- Ends a drone's tailplane, and is where crews screw it to a fin with a hand key each time they assemble the aircraft.
- Datum: leading edge, x aft along the chord line.
- Symmetrical section, 11% thick, chord 174 mm, inside glued 1.1 mm skins that stop at x = 139.5.
- Three M3 × 20 screws come from the fin at x = 24, 82 and 128, on the chord line. Their heads bear 14 mm outside the joint.
- A 9 × 5 mm electrical connector passes through at x = 68.
- Two spars are glued to the inner face, at x = 50 and x = 138.
- Worst load per end: 24 N of shear and 2.8 N·m of bending.
- Used outdoors; 300 a year.

Screws that are undone after every trip need a metal thread, and there is no way to reach a nut inside a closed tailplane. So the rib itself is the nut: 6 mm aluminium, cut by laser and tapped M3 in three places. The screws reach 6 mm past the joint, so they use the full thickness, twice their diameter.

The bending is the harder load. With 5 to 8 mm between the screws and the rib's edge, 2.8 N·m pulls some 140 N on each of three screws, which is little for M3 in aluminium.

The outline follows the section inside the skins and is cut off at x = 139.5, flush with them. At the rearmost screw, about 3.4 mm of metal remains above and below the hole. The connector's opening is 9.2 × 5.2 mm, a close fit that holds it in line. The rib stays bare, since 6061 resists the weather well.

The model, in CadQuery:

```python
"""Stabilizer end rib."""

import math
import cadquery as cq

SKIN = 1.1
GLUE = 0.18
PLAY = 0.1
EDGE = 1.3  # half the thickness of a trailing edge
FLAP_CHORD = 34
STAB_CHORD = 174
STAB_THICK = 0.11
END_RIB = 6
STAB_SCREWS = (24, 82, 128)
STAB_PLUG_X = 68
HINGE_GAP = 0.5
SERVO_PLUG = (9, 5)


def foil(chord, thick, wall=0, last=1, count=20):
    """Points round a symmetric NACA four-digit section, from the trailing edge along the underside; wall moves them inward."""
    end = min(last, 1 - wall / chord)

    def point(u):
        s = end * (1 - math.cos(u * math.pi / 2))
        half = 5 * thick * chord * (0.2969 * s**0.5 - 0.126 * s - 0.3516 * s**2 + 0.2843 * s**3 - 0.1036 * s**4) + EDGE * s
        return cq.Vector(s * chord, math.copysign(half, u))

    points = []
    for k in range(-count, count + 1):
        along = (point(k / count + 1e-4) - point(k / count - 1e-4)).normalized()
        inside = point(k / count) + cq.Vector(along.y, -along.x) * wall
        points.append((inside.x, inside.y))
    return points


ROOM, LAST = SKIN + GLUE, 0.96  # ribs and spars keep this far from the outside, and end short of the trailing edge


def make_stabilizer_end_rib():
    points = foil(STAB_CHORD, STAB_THICK, ROOM, LAST)
    length = STAB_CHORD - FLAP_CHORD - HINGE_GAP
    return (
        cq.Workplane("XY")
        .spline(points, parameters=list(range(len(points))))
        .close()
        .extrude(END_RIB / 2, both=True)
        .intersect(cq.Workplane("XY").box(length, 40, 2 * END_RIB, centered=(False, True, True)))
        .pushPoints([(x, 0) for x in STAB_SCREWS])
        .circle(3 / 2)
        .cutThruAll()
        .pushPoints([(STAB_PLUG_X, 0)])
        .rect(SERVO_PLUG[0] + 2 * PLAY, SERVO_PLUG[1] + 2 * PLAY)
        .cutThruAll()
    )


result = make_stabilizer_end_rib()
```
